This part closes the underside of a high-vacuum pump and holds the lower bearing of its 48,000 rpm shaft; 1,000 are needed a year. Measured upward from the base's underside, it enters a 72 mm bore and holds a 26 x 8 mm bearing from +5 to +13 mm, damped by two O-rings of 26 x 1.5 mm, in which the bearing must still slide; below the bearing sit a 2 mm thrust ring and a 25 mm spring, 17 mm long when fitted, that pushes with 84 N. The base offers six M5 threads, 12 mm deep, on a 110 mm circle; the pump stands on this part, which may reach 25 mm below the base, must seal against outside air, lead the bearing's heat away and come off again after years in place.

The bearing must be concentric with the 72 mm bore, so spigot and bearing seat are turned together from 6061, which also carries heat well.

- The spigot is 71.97 mm. Its groove leaves 2.3 mm for a 3 mm O-ring, a 23% squeeze, and a radial seal needs no screw load.
- The seat is 26.2 mm, so at its rim the bearing touches only its damping rings and the grease between them, which leads its heat across. Their grooves leave 1.3 mm for 1.5 mm cord: 13% squeeze, light enough to let the bearing slide.
- The same bore runs down to a 4 mm floor, which carries the spring.
- The flange is 134 x 18 mm. Six counterbores 12 mm deep sink the 5 mm screw heads well inside, so the pump stands on a flat face.
- Two more M5 holes have no thread behind them in the base. Two of the cover's own screws, driven in there, push it off its O-ring.

The part in OpenSCAD (millimetres):

```openscad
// Bottom cover, as it stands: z = 0 is its underside, and the base's underside is at z = 18.

$fn = 96;

COVER_D = 134;
COVER_H = 18;
COVER_CIRCLE = 110;
COVER_SCREWS = 6;
COVER_SINK_D = 10;
COVER_SINK = 12;
FIT = 0.03;
// O-ring cord: groove depth and width; for the damping rings, DAMPER_ROOM replaces the depth
GROOVE_1_5 = [1.15, 2];
GROOVE_3 = [2.3, 4];
CLEAR_5 = 5.5;  // clearance hole, M5
COVER_SEAL_Z = 24;
LOWER = [10, 26, 8];
LOWER_Z = 23;
DAMPER_PLAY = 0.2;
DAMPER_ROOM = 1.3;  // from the bearing's rim to the groove's floor: a light squeeze, so that the bearing slides
DAMPER_INSET = 1.5;  // grease fills the gap between the two rings, and leads off 0.4 W/K
SPRING_L = 17;
THRUST_T = 2;
SPRING_Z = LOWER_Z - THRUST_T - SPRING_L;
ROOM_D = 72;
COVER_TOP = LOWER_Z + LOWER[2] + 2;
CHAMFER = 1;
BORE_CHAMFER = 0.5;
eps = 0.01;

// Profile points are [diameter, z].
function groove(d, root, z, width) =
    [[d, z], [root, z], [root, z + width], [d, z + width]];

function seal_groove(bore, z, cord, play = FIT) =
    groove(bore - play, bore - 2 * cord[0], z - cord[1] / 2, cord[1]);

function damper_levels(bearing, z) =
    [z + DAMPER_INSET, z + bearing[2] - DAMPER_INSET];

function damper_grooves(bearing, z) =
    [for (at = damper_levels(bearing, z))
        each groove(bearing[1] + DAMPER_PLAY, bearing[1] + 2 * DAMPER_ROOM,
                    at - GROOVE_1_5[1] / 2, GROOVE_1_5[1])];

BORE_D = LOWER[1] + DAMPER_PLAY;

COVER_OUTSIDE = [
    [COVER_D - 2 * CHAMFER, 0],
    [COVER_D, CHAMFER],
    [COVER_D, COVER_H],
    [ROOM_D - FIT, COVER_H],
    each seal_groove(ROOM_D, COVER_SEAL_Z, GROOVE_3),
    [ROOM_D - FIT, COVER_TOP - CHAMFER],
    [ROOM_D - FIT - 2 * CHAMFER, COVER_TOP]
];

COVER_INSIDE = [
    [0, 0],
    [0, SPRING_Z],
    [BORE_D, SPRING_Z],
    each damper_grooves(LOWER, LOWER_Z),
    [BORE_D, COVER_TOP - BORE_CHAMFER],
    [BORE_D + 2 * BORE_CHAMFER, COVER_TOP]
];

// A section revolved about Z.
module turned(outside, inside) {
    points = concat(outside, [for (i = [len(inside) - 1 : -1 : 0]) inside[i]]);
    rotate_extrude($fn = 360)
        polygon([for (p = points) [p[0] / 2, p[1]]]);
}

module circle_of(d, count, start = 0) {
    for (i = [0 : count - 1])
        rotate([0, 0, start + 360 * i / count])
            translate([d / 2, 0, 0])
                children();
}

// Screw hole through the flange, with its head sunk from below.
module counterbore_hole(d) {
    translate([0, 0, -eps])
        cylinder(d = d, h = COVER_H + 2 * eps);
    translate([0, 0, -eps])
        cylinder(d = COVER_SINK_D, h = COVER_SINK + eps);
}

difference() {
    turned(COVER_OUTSIDE, COVER_INSIDE);
    circle_of(COVER_CIRCLE, COVER_SCREWS)
        counterbore_hole(CLEAR_5);
    // two of its own screws push the cover off
    circle_of(COVER_CIRCLE, 2, 90)
        counterbore_hole(5);
}
```
